This part is a complete throwaway vessel for 1.5 ml laboratory samples, with a snap lid that stays attached. It hangs in the holes of rotors and racks.

- Holder: round holes of 11.0 to 11.6 mm in a flat face, with 38 mm free below that face.
- Spinning pulls it along its axis with about 350 N, and solids must gather at one visible point.
- It holds 1.5 ml with the lid shut.
- Pipette tips, 8 mm across at the mouth, must reach the bottom.
- A thumb shuts the lid with at most 40 N and opens it with at most 25 N. The seal must be tight, and nothing may shed into the sample.
- It is autoclaved open at 121 °C and wiped with ethanol or bleach.
- Tool parts can move only along one axis, and there is no hand assembly.
- Quantity: 100 million a year.

With no hand assembly and a lid that stays attached, vessel, strap and lid become a single injection moulding. Polypropylene stands the autoclave and folds without cracking as a 0.3 mm strap.

The barrel is 10.8 mm, free in the smallest hole. Its lower 19 mm is a cone that gathers solids and still leaves 1.59 ml under the plug.

A plain 1 mm flange would bend past yield at 350 N, so ten lugs, 0.6 mm high, stiffen it and sit on the holder. The tube then hangs 37.4 mm deep.

The hollow plug's 9.4 mm lip passes a 9.1 mm throat and rests in a 9.2 mm groove. The remaining 0.2 mm of squeeze seals, and a catch of only 0.05 mm a side helps to keep the force within a thumb's reach.

The lid is moulded open, level with the rim and plug upward, so that plug and bore draw along one axis. The plate is cored to 0.9 mm but solid at the tab, where the thumb pushes.

The model, in build123d:

```python
"""Tube."""

from math import asin, cos, degrees, radians, sin, tan
from build123d import *

HEIGHT = 39
BARREL_D = 10.8
SHOULDER_Z = 19
SHOULDER_D = 10.45  # gives the barrel half a degree of draft
TIP_D, TIP_R = 4.4, 2.1  # the cone's end before it is rounded, and the rounding
WALL = 0.8
FLOOR, FLOOR_R = 1.1, 1.6
FLANGE_D, FLANGE_T, FLANGE_R = 13, 1, 0.25
NECK_R = 0.55  # blend under the flange, which keeps the wall whole behind the lead-in
LUGS, LUG_H, LUG_TAPER = 10, 0.6, 0.05
LUG_ROOT_W, LUG_FOOT_W = 1.7, 1.3  # broad enough for the full tube to hang on them at top speed
MOUTH_D, LEAD_IN, LEAD_IN_BLEND = 10.45, 1.7, 6  # the long blend squeezes the lip gently
GROOVE_W, GROOVE_RAMP = 0.5, 0.15
THROAT_D = 9.1  # the lip snaps through it, 0.3 larger
GROOVE_D = 9.2  # the seated lip stays 0.2 larger, which is the seal
MARKS = {0.1: (8.1, 3.4), 0.5: (18.3, 5), 1.0: (26.3, 5), 1.5: (34, 5)}  # ml: height of that level, length of its mark
MARK_W, MARK_PROUD = 0.8, 0.03
PATCH_W, PATCH_H, PATCH_Z = 7.2, 15.5, 21
CAP_PATCH_D, FROST = 10, 0.02
ROOT_L, ROOT_DROP, ROOT_NOSE, ROOT_R = 2.3, 0.3, 0.3, 0.3
STRAP_L, STRAP_W, STRAP_T = 3.5, 4, 0.3
CAP_T, CAP_DRAFT, CAP_R = 1.5, 5, 0.3
DECK_T, RIM_W, TROUGH_ARC = 0.9, 0.8, 260  # the plate is cored out inside the plug and round it
TAB_L, TAB_R, TAB_BEVEL = 2.7, 3.5, 0.9
PLUG_D, PLUG_L, PLUG_DRAFT = 9, 3.5, 0.6
LIP_D, LIP_W, LIP_NOSE, LIP_BACK, LIP_R = 9.4, 0.1, 0.1, 0.7, 0.1
PLUG_WALL, PLUG_END_W = 0.6, 0.25  # past the waist the inside flares too, so that the lip yields to a thumb
NECK_Z = HEIGHT - FLANGE_T
SEAT = NECK_Z - LUG_H  # how deep the tube goes into a rotor
LIP_Z = PLUG_L - LIP_NOSE - LIP_W  # from the rim to the lip's back edge
ROOT_END = FLANGE_D / 2 + ROOT_L
HINGE_X = -ROOT_END - STRAP_L / 2
CAP_X = 2 * HINGE_X
DECK_Z = DECK_T - CAP_T
PLUG_LEAN = tan(radians(PLUG_DRAFT))
WAIST = (PLUG_D / 2 - (LIP_Z - LIP_BACK) * PLUG_LEAN, LIP_Z - LIP_BACK)  # (radius, z) where the plug starts to flare
PLUG_MOUTH_D = LIP_D - 2 * (LIP_NOSE + PLUG_END_W)


def side(z, depth=0):
    """The point (radius, z) that lies so deep under the outside of cone or barrel."""
    end_d, end_z = (TIP_D, 0) if z < SHOULDER_Z else (BARREL_D, NECK_Z)
    d = SHOULDER_D + (end_d - SHOULDER_D) * (z - SHOULDER_Z) / (end_z - SHOULDER_Z)
    return d / 2 - depth, z


def corners(sketch, *points):
    return [sketch.vertices().sort_by_distance((*point, 0))[0] for point in points]


def bore():
    """The room inside the tube: floor, cone, barrel, snap groove and lead-in. The shut lip lies against the groove's upper ramp."""
    floor, throat = side(FLOOR, WALL), (THROAT_D / 2, HEIGHT - LEAD_IN)
    low, high = HEIGHT - LIP_Z - GROOVE_W, HEIGHT - LIP_Z
    groove = [side(low - GROOVE_RAMP, WALL), (GROOVE_D / 2, low), (GROOVE_D / 2, high), (THROAT_D / 2, high + GROOVE_RAMP)]
    with BuildPart() as room:
        with BuildSketch(Plane.XZ) as half:
            Polygon((0, FLOOR), floor, side(SHOULDER_Z, WALL), *groove, throat, (MOUTH_D / 2, HEIGHT), (0, HEIGHT), align=None)
            fillet(corners(half, floor), FLOOR_R)
            fillet(corners(half, throat), LEAD_IN_BLEND)
        revolve(axis=Axis.Z)
    return room.part


def relief(low, high, width, proud, facing):
    """A low field on the outside, with ramped edges."""
    arc = 2 * degrees(asin(width / 2 / side(low)[0]))
    with BuildPart() as field:
        with BuildSketch(Plane.XZ.rotated((0, 0, facing - arc / 2))):
            Polygon(side(low - proud, proud), side(low + proud, -proud),
                    side(high - proud, -proud), side(high + proud, proud), align=None)
        revolve(axis=Axis.Z, revolution_arc=arc)
    return field.part


def lug():
    """One of the feet under the flange, on which the tube hangs in a rotor."""
    with BuildPart() as tooth:
        with BuildSketch(Plane.XZ):
            Polygon((-LUG_FOOT_W / 2, SEAT), (LUG_FOOT_W / 2, SEAT), (LUG_ROOT_W / 2, NECK_Z), (-LUG_ROOT_W / 2, NECK_Z), align=None)
        extrude(amount=FLANGE_D)
        with BuildSketch(Plane.XZ):
            Polygon(side(SEAT, WALL), (FLANGE_D / 2 - LUG_TAPER, SEAT), (FLANGE_D / 2, NECK_Z), side(NECK_Z, WALL), align=None)
        revolve(axis=Axis.Z, mode=Mode.INTERSECT)
    return tooth.part


def half_hinge(depth):
    """A root wedge and half of the strap, along +X, under the face where cap and flange meet at z = 0."""
    start, top, under = THROAT_D / 2, STRAP_T - FLANGE_T, -FLANGE_T
    with BuildPart() as hinge:
        with BuildSketch(Plane.XZ) as wedge:
            Polygon((start, -depth), (FLANGE_D / 2, -depth), (ROOT_END, under), (-HINGE_X, under), (-HINGE_X, top),
                    (ROOT_END, top), (ROOT_END - ROOT_NOSE, -ROOT_DROP), (start, -ROOT_DROP), align=None)
            fillet(corners(wedge, (ROOT_END, top)), ROOT_R)
        extrude(amount=STRAP_W / 2, both=True)
    return hinge.part


def plug_hollow():
    """The room inside the plug, from the deck to its flared end."""
    inner = WAIST[0] - PLUG_WALL
    floor = (inner - (WAIST[1] - DECK_Z) * PLUG_LEAN, DECK_Z)
    with BuildPart() as room:
        with BuildSketch(Plane.XZ) as half:
            Polygon((0, DECK_Z), floor, (inner, WAIST[1]), (PLUG_MOUTH_D / 2, PLUG_L), (0, PLUG_L), align=None)
            fillet(corners(half, floor), CAP_R)
        revolve(axis=Axis.Z)
    return room.part


def cap():
    """Plate, lift tab and plug. The face that lands on the flange is at z = 0, the hinge toward +X."""
    r, tip = FLANGE_D / 2, -FLANGE_D / 2 - TAB_L
    flank = asin((r - TAB_R) / (-tip - TAB_R))
    tangents = [(-r * sin(flank), r * cos(flank)), (tip + TAB_R - TAB_R * sin(flank), TAB_R * cos(flank))]
    slant = (CAP_R - DECK_Z) * tan(radians(CAP_DRAFT))
    floor = [(PLUG_D / 2 + slant, DECK_Z), (r - RIM_W - slant, DECK_Z)]
    lip = [WAIST, (LIP_D / 2, LIP_Z), (LIP_D / 2, LIP_Z + LIP_W), (LIP_D / 2 - LIP_NOSE, PLUG_L)]
    with BuildPart() as lid:
        # Plate and tab, drafted both ways from the parting line
        with BuildSketch(Plane.XY.offset(-FLANGE_T)):
            Circle(r)
            Polygon(*tangents, *[(x, -y) for x, y in tangents[::-1]], align=None)
            with Locations((tip + TAB_R, 0)):
                Circle(TAB_R)
        extrude(amount=FLANGE_T, taper=CAP_DRAFT)
        extrude(lid.faces().sort_by(Axis.Z)[0], amount=CAP_T - FLANGE_T, taper=CAP_DRAFT)
        levels = lid.edges().group_by(Axis.Z)
        fillet(levels[0] + levels[-1], CAP_R)
        add(half_hinge(CAP_T))
        # Bevel that lets a thumbnail under the tab
        with BuildSketch(Plane.XZ):
            Polygon((tip, -FLANGE_T), (tip + TAB_BEVEL, 0), (tip, 0), align=None)
        extrude(amount=r, both=True, mode=Mode.SUBTRACT)
        # Plug with its sealing lip
        with BuildSketch(Plane.XZ) as plug:
            Polygon((0, 0), (PLUG_D / 2, 0), *lip, (0, PLUG_L), align=None)
            fillet(corners(plug, *lip), LIP_R)
        revolve(axis=Axis.Z)
        fillet(lid.edges().filter_by(GeomType.CIRCLE).sort_by_distance((0, 0, 0))[0], CAP_R)
        # Trough round the plug: the rim that is left lands on the flange, and the tab stays solid to bear the thumb
        with BuildSketch(Plane.XZ.rotated((0, 0, -TROUGH_ARC / 2))) as trough:
            Polygon(*floor, (r - RIM_W, CAP_R), (PLUG_D / 2, CAP_R), align=None)
            fillet(corners(trough, *floor), CAP_R)
        revolve(axis=Axis.Z, revolution_arc=TROUGH_ARC, mode=Mode.SUBTRACT)
        add(plug_hollow(), mode=Mode.SUBTRACT)
        # Frosted writing patch on top
        with BuildSketch(Plane.XY.offset(-CAP_T)):
            Circle(CAP_PATCH_D / 2)
        extrude(amount=-FROST)
    return lid.part


rim = (FLANGE_D / 2, HEIGHT)
with BuildPart() as tube:
    with BuildSketch(Plane.XZ) as half:
        Polygon((0, 0), side(0), side(SHOULDER_Z), side(NECK_Z), (FLANGE_D / 2, NECK_Z), rim, (0, HEIGHT), align=None)
        fillet(corners(half, side(0)), TIP_R)
        fillet(corners(half, side(NECK_Z)), NECK_R)
        fillet(corners(half, rim), FLANGE_R)
    revolve(axis=Axis.Z)
    with PolarLocations(0, LUGS):
        add(lug())
    add(Pos(0, 0, HEIGHT) * Rot(0, 0, 180) * half_hinge(HEIGHT - SEAT))
    add(bore(), mode=Mode.SUBTRACT)
    # Graduations in front, frosted writing patch behind
    for z, length in MARKS.values():
        add(relief(z - MARK_W / 2, z + MARK_W / 2, length, MARK_PROUD, facing=-90))
    add(relief(PATCH_Z, PATCH_Z + PATCH_H, PATCH_W, FROST, facing=90))
    add(Pos(CAP_X, 0, HEIGHT) * cap())

result = tube.part
```
